- Holds a 55 ml glue syringe upright on a dispensing robot, so that a new one puts its needle in the same place.
- Datum: the barrel's axis, with z up from the barrel's shoulder and y back.
- Barrel: 26 mm across, 171 mm long above the shoulder. Below the shoulder is a Luer collar 11 mm across and 9 mm long.
- The barrel goes in from above. Its cap, near the top, has wings that reach 24 mm from the axis and turn a quarter.
- A flat plate stands behind at y 26, from z 34 upwards, with M4 threads on the centre line at z 41 and 57.
- Worst load: 30 N down on the axis.
- The work passes close below, so the lower end must be slim.
- Glue and solvent; one per machine, 300 a year.

Two points fix an upright barrel: one near its outlet and one well above. The holder is therefore a C in side view, with a nose under the shoulder and a ring 65 mm higher. I mill it from 6061-T6 bar and bore ring and nose in one set-up, so that they share an axis.

The barrel slides down through the ring, bored 26.2 mm, and stands on the nose, bored 11.2 mm for the collar. The nose's mouth opens to 15.2 mm, so the collar finds its way in. An M4 screw in front of each bore clamps the syringe.

The back is 8 mm thick and takes two countersunk screws, whose heads stay clear of the barrel. It narrows from 35 mm to 21 mm at the nose, to keep clear of the work. There 30 N on the axis, 22 mm from the back's middle, gives 660 / (21 x 8² / 6) = 3 MPa.

It is tumbled and anodised.

The part in CadQuery (millimetres):

```python
"""Syringe holder."""

import cadquery as cq

CLEAR = {3: 3.4, 4: 4.5, 5: 5.5, 6: 6.6, 8: 9}
COUNTERSINK = {3: 6.72, 4: 8.96}  # ISO 10642
LEAD_IN = 0.5
BARREL_D = 26
LUER_D = 11
HOLDER_W, RING_FRONT, RING_LOW, RING_T, NOSE_W, NOSE_FRONT, TAPER_H = 35, 18.5, 65, 9, 21, 13, 19
HOLDER_BACK, HOLDER_T, NOSE_MOUTH = 26, 8, 15.2  # the cap's wings, 24 long, turn clear of the tool plate; the nose's mouth finds the Luer collar
RING_CORNER = 7
HOLDER_SCREWS = (41, 57)


def both_sides(half):
    """A whole outline from its right half."""
    return half + [(-a, b) for a, b in reversed(half)]


RING_OUTLINE = both_sides([(HOLDER_W / 2 - RING_CORNER, -RING_FRONT), (HOLDER_W / 2, RING_CORNER - RING_FRONT), (HOLDER_W / 2, HOLDER_BACK)])
HOLDER_OUTLINE = both_sides([(NOSE_W / 2, -RING_T), (NOSE_W / 2, 0), (HOLDER_W / 2, TAPER_H), (HOLDER_W / 2, RING_LOW + RING_T)])


def make_syringe_holder():
    """The barrel slides through the ring and stands on the nose; a screw in each clamps it."""
    front, back = -RING_FRONT, HOLDER_BACK
    front_view = (
        cq.Workplane("XZ", origin=(0, back, 0))
        .polyline(HOLDER_OUTLINE)
        .close()
        .extrude(back - front)
        .edges("|Y")
        .edges(cq.selectors.BoxSelector((-HOLDER_W, front, -1), (HOLDER_W, back, TAPER_H + 1)))
        .fillet(8)
    )
    opening = (
        cq.Workplane("YZ")
        .polyline([(front, -RING_T), (-NOSE_FRONT, -RING_T), (-NOSE_FRONT, 0), (back - HOLDER_T, 0), (back - HOLDER_T, RING_LOW), (front, RING_LOW)])
        .close()
        .extrude(HOLDER_W / 2, both=True)
    )
    holder = (
        cq.Workplane("XY", origin=(0, 0, -RING_T))
        .polyline(RING_OUTLINE)
        .close()
        .extrude(RING_LOW + 2 * RING_T)
        .intersect(front_view)
        .cut(opening)
    )
    return (
        holder
        .copyWorkplane(cq.Workplane("XY", origin=(0, 0, RING_LOW + RING_T)))
        .pushPoints([(0, 0)])
        .cskHole(BARREL_D + 0.2, BARREL_D + 0.2 + 2 * LEAD_IN, 90, depth=RING_T)
        .copyWorkplane(cq.Workplane("XY"))
        .pushPoints([(0, 0)])
        .cskHole(LUER_D + 0.2, NOSE_MOUTH, 90, depth=RING_T)
        .copyWorkplane(cq.Workplane("XZ", origin=(0, front, 0)))
        .pushPoints([(0, RING_LOW + RING_T / 2)])
        .hole(4, 8)
        .copyWorkplane(cq.Workplane("XZ", origin=(0, -NOSE_FRONT, 0)))
        .pushPoints([(0, -RING_T / 2)])
        .hole(4, 10)
        .copyWorkplane(cq.Workplane("XZ", origin=(0, back - HOLDER_T, 0)))
        .pushPoints([(0, z) for z in HOLDER_SCREWS])
        .cskHole(CLEAR[4], COUNTERSINK[4], 90, depth=HOLDER_T)
    )


result = make_syringe_holder()
```
